The outer wing of a drone is bent by its lift. A carbon tube inside carries this from the root to x 1410; beyond that, the part asked for here carries it alone. It also holds the ribs in line and both skins apart. x is measured from the aircraft's centre line.

- Extent: from the root at x 630 to the tip cap, which starts at x 1852.
- It stands upright, 165 mm behind the root's leading edge. The tube's axis is 23 mm ahead of it.
- Height between the skins: about 65 mm at the root and 32 mm at the tip end.
- Seven plywood ribs cross it, inner faces at x 630, 750, 936, 1195, 1400, 1600 and 1792. Those at 630 and 936 are 6 mm thick, the rest 3 mm.
- Bending moment at x 1410: 40 N m upward at 3.8 g.
- Light weight matters. 100 a year, two per aircraft.

A straight, tapering web between two skins is a flat part, so I cut it by laser from 6 mm birch plywood and varnish it. It runs from x 630 to 1840, and its edges follow the skins, to which they are glued.

Each rib crosses in a half lap. The spar's slots open upward from 5 mm above the wing's chord plane, so the lower edge, which is in tension in a pull-up, runs through uncut. The upper side is in compression, and there the glued rib must fill its slot. That joint needs a gap-filling glue and care.

Three windows save mass. The outer one, from x 1623, leaves 11 mm of wood above and below. Between the ribs at x 1195 and 1600 the web is solid, because shear is too high there for such a window. At x 1427 the spar is about 45 mm high, with a section modulus near 1,750 mm³ across a window: 40 N m would give 23 MPa, without help from the skins. That is the bending of the whole section only. The lift behind those 40 N m acts some 250 mm further out, so it is about 160 N, of which 130 N is left at the middle of a 150 mm window. Each 11 mm strip would take half of that on a 75 mm lever: 4,900 N mm on 121 mm³ is 40 MPa, and the moment there adds 13 MPa. These 53 MPa are too much for birch plywood, which is good for about 40 MPa. A window from x 1225 would be no better: there the spar hands its 40 N m to the tube between two ribs 205 mm apart, with up to 195 N of shear. Doing without these two adds about 30 g a spar, and the solid web sees about 20 MPa. At the middle of the outer window only some 65 N is left: the same sum gives 20 MPa, and the moment there adds 4 MPa. The two inner windows leave 14 mm. There is none near the root.

The model, in CadQuery:

```python
"""Wing main spar, drawn lying flat: x runs along the span from the aircraft's centre line, y up from the wing's chord plane, z through the thickness."""

import math
import cadquery as cq

ROOT_SECTION = (0, 470, 44, 24, 0.5, 0.32, 0.26, 1)
TIP_SECTION = (120, 410, 24, 13, 0.5, 0.32, 0.26, 1)
WING_ROOT = 630
WING_END = 1870
EDGE = 0.8  # half the thickness of a trailing edge
WING_WALL = 1.0
BOND = 0.15
FIT = 0.05
THIN = 3
THICK = 6
MAIN_SPAR = (165, THICK)
RIB_LAP = 5
SLOT_PLAY = 0.15
RIBS = {"root": (WING_ROOT, THICK), "boom": (750, THIN), "joiner": (936, THICK), "inner aileron": (1195, THIN),
        "inner servo": (1400, THIN), "outer servo": (1600, THIN), "outer aileron": (1792, THIN)}  # inner face, thickness
SPAR_END = 1840


def wing(x):
    """The tapered outer wing."""
    t = (abs(x) - WING_ROOT) / (WING_END - WING_ROOT)
    return tuple(a + (b - a) * t for a, b in zip(ROOT_SECTION, TIP_SECTION))


def outer_point(x, u, side):
    """(y, height) at the fraction u of the chord; side is 1 above the chord plane and -1 below."""
    front, back, high, deep, nose, crest_up, crest_down, full = wing(x)
    size, crest, full = (high, crest_up, 1) if side > 0 else (deep, crest_down, full)
    g = (u / crest) ** nose * (1 - u) / (1 - crest) * math.exp((1 / (1 - crest) - nose / crest) * (u - crest))
    return front + (back - front) * u, (size - EDGE * crest) * g * full / (1 + g * (full - 1)) + EDGE * u


def point(x, s, side, inset):
    """The same, inset square to the surface; s runs from 0 to 1 and crowds the points at the nose."""
    u = max(s * s, 1e-9)
    y, z = outer_point(x, u, side)
    y1, z1 = outer_point(x, u * 0.9999, side)
    y2, z2 = outer_point(x + 0.01, u, side)
    run = math.hypot(y - y1, z - z1)
    ny, nz = (z1 - z) / run, (y - y1) / run
    inset *= math.hypot(1, ((y2 - y) * ny + (z2 - z) * nz) / 0.01)
    return y - ny * inset, z - nz * inset


def solve(beyond, low, high):
    """Where between low and high the test turns true."""
    for _ in range(28):
        middle = (low + high) / 2
        low, high = (low, middle) if beyond(middle) else (middle, high)
    return high


def reach(x, side, inset):
    """The values of s between which the inset face stands clear of the chord plane."""
    return solve(lambda s: point(x, s, side, inset)[1] > 0, 0, 0.5), solve(lambda s: point(x, s, side, inset)[1] < 0, 0.5, 1)


def level(x, y, side, inset):
    """Height of the face at x, y."""
    s = solve(lambda s: point(x, s, side, inset)[0] > y, *reach(x, side, inset))
    return side * (point(x, s, side, inset)[1] + BOND / 2)


def steps(a, b, count):
    return [a + (b - a) * k / count for k in range(count + 1)]


def room(x, side):
    """Where the room between the skins ends, above (1) or below (-1), over the spar's whole thickness."""
    faces = (MAIN_SPAR[0], sum(MAIN_SPAR))
    return side * min(side * level(x, face, side, WING_WALL + FIT) for face in faces)


def window(a, b, margin):
    """A lightening hole from a to b that leaves this margin above and below."""
    corners = [(a, room(a, -1) + margin), (b, room(b, -1) + margin), (b, room(b, 1) - margin), (a, room(a, 1) - margin)]
    radius = min(12, round(0.3 * min(corners[3][1] - corners[0][1], corners[2][1] - corners[1][1])))
    return cq.Workplane("XY").polyline(corners).close().extrude(THICK).edges("|Z").fillet(radius)


def slot(start, thickness):
    """Half of a half lap for the rib at this station, open upward."""
    return cq.Workplane("XY", origin=(start - SLOT_PLAY, RIB_LAP, 0)).box(
        thickness + 2 * SLOT_PLAY, 100, THICK, centered=False
    )


places = steps(WING_ROOT, SPAR_END, 4)
bottom = [(x, room(x, -1)) for x in places]
top = [(x, room(x, 1)) for x in reversed(places)]
parameters = list(range(len(places)))

result = (
    cq.Workplane("XY")
    .moveTo(*bottom[0])
    .spline(bottom[1:], parameters=parameters, includeCurrent=True)
    .lineTo(*top[0])
    .spline(top[1:], parameters=parameters, includeCurrent=True)
    .close()
    .extrude(THICK)
)

for start, thickness in RIBS.values():
    result = result.cut(slot(start, thickness))

# No window between the ribs at 1195 and 1600: shear would bend the strips above and below it too hard
for a, b, margin in [(1623, 1773, 11), (965, 1060, 14), (1078, 1173, 14)]:
    result = result.cut(window(a, b, margin))
```
